- Soft hand grip on one arm of two-handed garden shears.
- Sits on a painted cast aluminium arm, bowed to a 295 mm radius on its centre line. The arm's full outline is an oval up to 28 mm wide and 17 deep along the casting's draw. The arm slopes by 20° from the plane square to that draw, so square to the arm it is 16 deep.
- The casting may be reduced all round under the grip, and grooved from its back up to 13 mm deep.
- A gloved hand 100 mm wide squeezes with up to 250 N and twists as it works.
- It must not creep along the arm or turn on it, and no edge may catch the glove.
- Rain, sweat, sap and sun. The material gets no chemical bond to the arm.
- 50,000 a year.

With no bond to rely on, the grip has to lock on by shape. It is TPE of about 60 Shore A, in a UV-stabilised grade, injected round the finished arm.

The skin is 2.5 mm thick at the sides and 2.35 on the face and back, and restores the arm's full oval, so it ends flush against a step at each end. The steps also give the mould an edge to shut off on and stop the grip from creeping.

Three lengthwise keys, 4.3 mm wide at their tips, fill grooves in the back of the arm and hold the grip against twisting. They widen toward the back, so the casting's grooves have draft.

The grip is about 133 mm long on its middle and over 110 on the shorter inner edge, enough for the 100 mm hand. The keys are much thicker than the skin, so the back may sink slightly above them. I accept that on the hidden side.

CAD program (CadQuery, mm):

```python
"""Right grip, drawn in its place on the shears: the pivot on Z, the blades along +Y, the shearing plane at z = 0. Its back faces -Z."""

import math
import cadquery as cq

DRAFT, CORE_DRAFT = 1.5, 2.2
HEAD_H, ARM_H, ARM_BACK = 10, 10, 7  # from the widest line to the face, and to an arm's back
SKIN = 2.5
RIM = 1.2
CRANK, CRANK_Y, CRANK_R = 20, -62, 80  # degrees, start and radius of the bend by which the arms rise toward +Z on their way to the butt
BOW_R, BOW_APEX = 295, (71, -208)  # centre line of an arm
NOSE_R, NOSE_Y = 21, 7
SHOULDER = [  # outer edge, inner edge, height of the back, width of the face's outer and inner flank and of the back's flanks
    ((NOSE_R, NOSE_Y), (-NOSE_R, NOSE_Y), HEAD_H, 6, 6, 6),
    ((21.1, 4), (-21.1, 4), HEAD_H, 6, 6, 6),
    ((21.4, -1), (-21.4, -1), HEAD_H, 6, 6, 6),
    ((22.3, -8), (-22.3, -8), HEAD_H, 6, 6, 5.5),
    ((24, -15.5), (-23.5, -16.5), HEAD_H, 6, 6, 4.5),
    ((26.5, -22.5), (-25.3, -28), HEAD_H, 6, 6, 3.5),
    ((29, -29), (-24, -41.5), HEAD_H, 6, 5, 2.2),
    ((32, -35.5), (-15, -54.5), 9, 6, 4, 1.5),
    ((36, -42.5), (0, -63), 8, 6.5, 3.5, RIM),
    ((42, -52.5), (14, -68.8), ARM_BACK, 7.5, 5, RIM),
    ((49, -65), (25.5, -78.5), ARM_BACK, 9.5, 8.5, RIM),
    ((56, -79.5), (33.5, -90.5), ARM_BACK, 11, 11, RIM),
]
ARM = [(21.5, 25.5, RIM), (18.5, 26.5, RIM), (15.5, 27, 2), (12.5, 27.5, 6), (9.5, 27.8, 9), (6.5, 28, 10), (3.5, 28, 10), (0.5, 28, 10),
       (-2, 27.8, 10), (-4, 27.5, 10), (-5.2, 27.3, 10)]  # angle on the bow, width, width of the back's flanks
ARM_W = max(width for _, width, _ in ARM)
BUTT_AT, BUTT_W, BUTT_L = -6.1, 27, 15
GRIP_TOP, GRIP_END = (17.8, 45), (-6.6, -12)  # lines across the arm: angle on the bow, slant
GRIP_SAG, REACH = (0.8, 1.3), 28  # degrees on the bow by which these lines curve up, REACH to each side
GROOVE_W, GROOVES = 4.3, [(-6.4, 16.5, -5.8, 3), (0, 17.2, -6, 5.5), (6.4, 17.9, -6, 3)]  # across, from, to, floor
GATE = (15, 1.8)  # the metal comes in at a flat land on the outer edge, under the grip


def tan(degrees):
    return math.tan(math.radians(degrees))


ARM_UP = cq.Vector(0, tan(CRANK), 1).normalized()  # square to the arm behind its bend


def rise(y):
    """Height of an arm's middle above the shearing plane."""
    run = max(CRANK_Y - y, 0)
    bend = min(run, CRANK_R * math.sin(math.radians(CRANK)))
    return CRANK_R - math.sqrt(CRANK_R**2 - bend**2) + (run - bend) * tan(CRANK)


def lifted(place):
    return cq.Vector(place.x, place.y, rise(place.y))


def bow(angle, slant, across):
    """A place beside the arm's centre line."""
    angle, slant = math.radians(angle), math.radians(slant)
    return cq.Vector(
        BOW_APEX[0] - BOW_R + BOW_R * math.cos(angle) + across * math.cos(slant),
        BOW_APEX[1] + BOW_R * math.sin(angle) + across * math.sin(slant),
        0,
    )


def rows(inset):
    """The handle's sections from the nose to the butt, less inset all round."""
    found = []
    for outer, inner, low, *flanks in SHOULDER:
        outer, inner = cq.Vector(*outer, 0), cq.Vector(*inner, 0)
        step = (inner - outer).normalized() * inset
        found.append((outer + step, inner - step, HEAD_H - inset, low - inset, *(max(f - inset, RIM) for f in flanks)))
    ovals = [(angle, width / 2 - inset, max(flank - inset, RIM), 1) for angle, width, flank in ARM]
    for t in map(math.radians, (0, 15, 30, 45, 60, 73, 85)):
        ovals.append((BUTT_AT - math.degrees((BUTT_L - inset) * math.sin(t) / BOW_R), BUTT_W / 2 - inset, ovals[-1][2], math.cos(t)))
    for angle, half, flank, k in ovals:
        sizes = (ARM_H - inset, ARM_BACK - inset, 0.88 * half, 0.88 * half, flank)
        found.append((bow(angle, angle, half * k), bow(angle, angle, -half * k), *(size * k for size in sizes)))
    return found


def section(outer, inner, high, low, outer_flank, inner_flank, back_flank):
    """Flat faces between elliptic flanks that lean in from the widest line."""
    a, b = lifted(outer), lifted(inner)
    across = (b - a) * (1 / (inner - outer).Length)
    lean = across * tan(DRAFT)

    def flank(foot, way, height, width):
        up = cq.Vector(0, 0, height)
        return [
            foot,
            foot + (lean * (way * abs(height)) + up) * 0.55,
            foot + across * (way * width * 0.45) + up,
            foot + across * (way * width) + up,
        ]

    face_outer = flank(a, 1, high, outer_flank)
    face_inner = flank(b, -1, high, inner_flank)
    back_inner = flank(b, -1, -low, back_flank)
    back_outer = flank(a, 1, -low, back_flank)
    return cq.Wire.assembleEdges([
        cq.Edge.makeBezier(face_outer),
        cq.Edge.makeLine(face_outer[-1], face_inner[-1]),
        cq.Edge.makeBezier(face_inner[::-1]),
        cq.Edge.makeBezier(back_inner),
        cq.Edge.makeLine(back_inner[-1], back_outer[-1]),
        cq.Edge.makeBezier(back_outer[::-1]),
    ])


def body(inset=0, first=0):
    """The handle's outer form, or what lies inset below it, from the row first to the butt."""
    return cq.Workplane(obj=cq.Solid.makeLoft([section(*row) for row in rows(inset)[first:]]))


def beside(path, distance):
    """Three points of an arc, moved away from its centre."""
    centre = cq.Edge.makeThreePointArc(*path).arcCenter()
    return [point + (point - centre).normalized() * distance for point in path]


def slot(path, half):
    """A round-ended slot along an arc that runs down the arm."""
    outer, inner = beside(path, half), beside(path, -half)
    start = path[0] + ARM_UP.cross(outer[0] - path[0])
    end = path[2] - ARM_UP.cross(outer[2] - path[2])
    return cq.Wire.assembleEdges([
        cq.Edge.makeThreePointArc(*outer),
        cq.Edge.makeThreePointArc(outer[2], end, inner[2]),
        cq.Edge.makeThreePointArc(*inner[::-1]),
        cq.Edge.makeThreePointArc(inner[0], start, outer[0]),
    ])


def grip_outline(height):
    """The grip's length of the arm, wider by the draft at a height above or below the arm's middle."""
    top, end = (
        [lifted(bow(angle + sag * abs(side), slant, REACH * side)) for side in (1, 0, -1)]
        for (angle, slant), sag in zip((GRIP_TOP, GRIP_END), GRIP_SAG)
    )
    grow = abs(height) * tan(DRAFT)
    top, end = beside(top, -grow), beside(end, grow)  # both arcs have their centres up the arm
    return cq.Wire.assembleEdges([
        cq.Edge.makeThreePointArc(*top),
        cq.Edge.makeLine(top[2], end[2]),
        cq.Edge.makeThreePointArc(*end[::-1]),
        cq.Edge.makeLine(end[0], top[0]),
    ]).translate(cq.Vector(0, 0, height))


def grip_room():
    """What a grip takes of its arm: a skin between two drafted steps, and the grooves that key it."""
    core = body(SKIN, len(SHOULDER) - 1)
    depth = 18
    for across, start, end, high in GROOVES:
        path = [lifted(bow(angle, angle, across)) + cq.Vector(0, 0, high) for angle in (start, (start + end) / 2, end)]
        floor = slot(path, GROOVE_W / 2)
        mouth = slot(path, GROOVE_W / 2 + depth * tan(CORE_DRAFT)).translate(cq.Vector(0, 0, -depth))
        groove = (
            cq.Workplane(obj=cq.Solid.makeLoft([floor, mouth]))
            .faces(cq.selectors.DirectionMinMaxSelector(ARM_UP))
            .edges()
            .fillet(1)
        )
        core = core.cut(groove)
    land = cq.Plane(
        origin=lifted(bow(0, 0, ARM_W / 2 - SKIN + 0.1)).toTuple(),
        xDir=(0, -1, tan(CRANK)),
        normal=(-1, 0, 0),
    )
    core = core.union(cq.Workplane(land).slot2D(GATE[0] + 0.8, GATE[1] + 0.8).extrude(1.2))
    room = cq.Workplane(obj=cq.Solid.makeLoft([grip_outline(height) for height in (-15, 0, 15)], True))
    return room.cut(core)


def make_right_grip():
    return body().intersect(grip_room())


result = make_right_grip()
```
